The cord of a nail drill ends in a connector that plugs onto the back of its motor. Design the connector's body.

Datum: the motor's rear face, 19 mm across.
- Two motor pins, 1.5 mm across and 4 mm long, stand 9 mm apart about the centre.
- A notch at the motor's rim, square to the line of the pins, is 3.1 mm wide and 2.2 mm deep and reaches from 7.7 mm radius outward.
- Two bought brass sockets fit the pins: 2.5 mm across, 6 mm long, with a 3 mm bead from 2 to 3 mm behind the datum. Cores are soldered to their rear ends.
- A domed cover of 30% glass-filled PBT closes the back 8 mm behind the datum, for good. It has a 16.3 mm spigot, 1.5 mm long.
- The shell's bore is 19.5 mm.

Current is 1.5 A at 24 V. A twist of 0.1 N m on the cord arrives through the cover and must not load the pins. The motor runs warm. 20,000 a year.

Soldering next to plastic on a warm motor calls for a heat-resistant grade, and the closed back calls for one that welds to the cover. PBT-GF30 does both. The body is injection moulded with the two sockets as inserts.

It is a cup, open to the rear, with a 1.3 mm floor, 1.55 mm walls and 1° of draft, so it leaves the mould in a straight pull. At its open end it is 19 mm across, which clears the shell by 0.25 mm, and its rim takes the cover's spigot for ultrasonic welding. The mouth is 16.4 mm across, so the 16.3 mm spigot enters freely, but a bore of that size all the way in would leave nothing to melt. From 0.5 mm inside the rim the bore is therefore 15.9 mm, so that the spigot's last 1 mm overlaps it by 0.2 mm a side and welds there.

Each socket stands in a boss about 4.8 mm across. The bead locks it lengthwise, and the last 1 mm stays bare for solder.

A lug on the front face, 3 × 1.4 mm and 2 mm high, enters the motor's notch. A second stands opposite, 2 × 1.4 mm and 2 mm high. They are there to take the cord's twist. One lug can't hold a twist by itself: 0.1 N m at 8.5 mm is 12 N, and an equal push the other way would fall on the two pins, which must bear none. The two lugs take 6 N each, or about 2 MPa over the narrow one's root.

The motor's designer is asked for a notch for the second lug, opposite the first notch, 2.1 mm wide and otherwise like it. The motor doesn't have it yet, and without it the second lug meets the motor's rear face and the connector can't seat. The motor must get this notch before the connector is made. The wide lug fits only its own notch, so the connector goes on only one way round.

The model, in CadQuery:

```python
"""Connector."""

import cadquery as cq

MOTOR_D = 19
TERMINAL_SPAN = 9
SOCKET_D, SOCKET_L, SOCKET_BEAD = 2.5, 6, 3
DRAFT, MOULD_R = 1, 0.4
CONNECTOR_L = 8
CONNECTOR_WALL = 1.3
WELD_BORE, WELD_LEAD = 15.9, 0.5  # the cover's 16.3 mm spigot enters the lead freely, then melts into the bore
CONNECTOR_BOSS = 4.8
LUG = (3, 1.4, 2)
NARROW_LUG = (2, 1.4, 2)  # opposite the first, so that no twist reaches the pins
LUG_ORBIT = 8.5

TERMINALS = [(-TERMINAL_SPAN / 2, 0), (TERMINAL_SPAN / 2, 0)]


def rod(d, start, end):
    return cq.Workplane("XY", origin=(0, 0, -end)).circle(d / 2).extrude(end - start)


def socket_body():
    return rod(SOCKET_D, 0, SOCKET_L).union(
        rod(SOCKET_BEAD, 2, 3)  # keys it in the plastic
    )


connector = (
    cq.Workplane("XY", origin=(0, 0, -CONNECTOR_L))
    .circle(MOTOR_D / 2)
    .extrude(CONNECTOR_L, taper=DRAFT)
)
cavity = (
    cq.Workplane("XY", origin=(0, 0, -CONNECTOR_L))
    .circle(WELD_BORE / 2)
    .extrude(CONNECTOR_L - CONNECTOR_WALL, taper=DRAFT)
)
mouth = rod(MOTOR_D - 2 * CONNECTOR_WALL, CONNECTOR_L - WELD_LEAD, CONNECTOR_L)
connector = connector.cut(cavity).cut(mouth)

boss = cq.Solid.makeCone(
    CONNECTOR_BOSS / 2 - 0.1,
    CONNECTOR_BOSS / 2,
    SOCKET_L - 1,
    cq.Vector(0, 0, -(SOCKET_L - 1)),
)
bosses = cq.Workplane("XY").pushPoints(TERMINALS).eachpoint(lambda loc: boss.moved(loc))
connector = (
    connector.union(bosses)
    .edges("%CIRCLE")
    .filter(lambda e: abs(e.Center().z + CONNECTOR_WALL) < 0.01)
    .fillet(MOULD_R)
)

for x, y in TERMINALS:
    connector = connector.cut(socket_body().translate((x, y, 0)))

lug = cq.Workplane("XY").box(*LUG).translate((0, -LUG_ORBIT, LUG[2] / 2))
narrow_lug = (
    cq.Workplane("XY").box(*NARROW_LUG).translate((0, LUG_ORBIT, NARROW_LUG[2] / 2))
)
result = connector.union(lug).union(narrow_lug)
```
